A spraying drone of 15.3 kg stands on four legs that lean inward by 20° toward the top. This piece is a front leg. Distances run along its axis from its lower end.

- Lower end: sits on a foot's collar and is bonded over a spigot 13.8 mm across and 18 long. The ground load acts 11 mm below the collar, on the axis.
- Top: M3 bolts at 336 and 351 mm, parallel to the skid, through bracket cheeks 16.1 mm apart. A bonded plug, 13.8 mm across, backs them. The bracket's level underside crosses the axis at 361.5 mm.
- A cross tube's clamp is fixed by an M3 bolt at 147.6 mm, parallel to the others.
- Further clamps with a 16.05 mm bore grip it between these.
- 38 N upward at the foot in a level stand; several times that on landing.
- 300 a year.

Clamps and spigots ask for 16 mm outside and about 14 mm inside, so a 16 × 1 mm tube fits both with no machining of its surfaces. In 7075 it has plenty in hand. The foot stands 347 × sin 20° = 119 mm outboard of the lower bracket bolt, so 38 N gives 4.5 N m, and 4,500/166 mm³ is 27 MPa.

The three 3.2 mm cross holes all run parallel to the skid. The leg bends sideways, about that same direction, so the holes lie near the neutral line and cost little strength.

The length is 357 mm. At 20° the tube's high corner reaches 2.9 mm further along the axis than its centre, so anything over 358.5 mm would touch the bracket. The end is cut square: one saw stroke, then one drilling jig for all three holes.

The part in CadQuery (millimetres):

```python
"""Leg."""

from math import cos, radians
import cadquery as cq

TUBE_WALL = 1
SKID_D = 18
LEG_D = 16
SPLAY = 20
LEG_TOP = 368
SKID_Z = SKID_D / 2
LEG_BOLTS = (6, 21)
FOOT_COLLAR = 11
BOOM_Z = 158


def tube(d, length):
    return cq.Workplane("XY").circle(d / 2).circle(d / 2 - TUBE_WALL).extrude(length)


LEG_L = LEG_TOP - FOOT_COLLAR


def leg_holes(cross_z):
    return [LEG_L - s for s in LEG_BOLTS] + [(cross_z - SKID_Z) / cos(radians(SPLAY)) - FOOT_COLLAR]


cross_z = BOOM_Z

holes = (
    cq.Workplane("XZ")
    .pushPoints([(0, s) for s in leg_holes(cross_z)])
    .circle(3.2 / 2)
    .extrude(LEG_D, both=True)
)
leg = tube(LEG_D, LEG_L).cut(holes)

result = leg
```
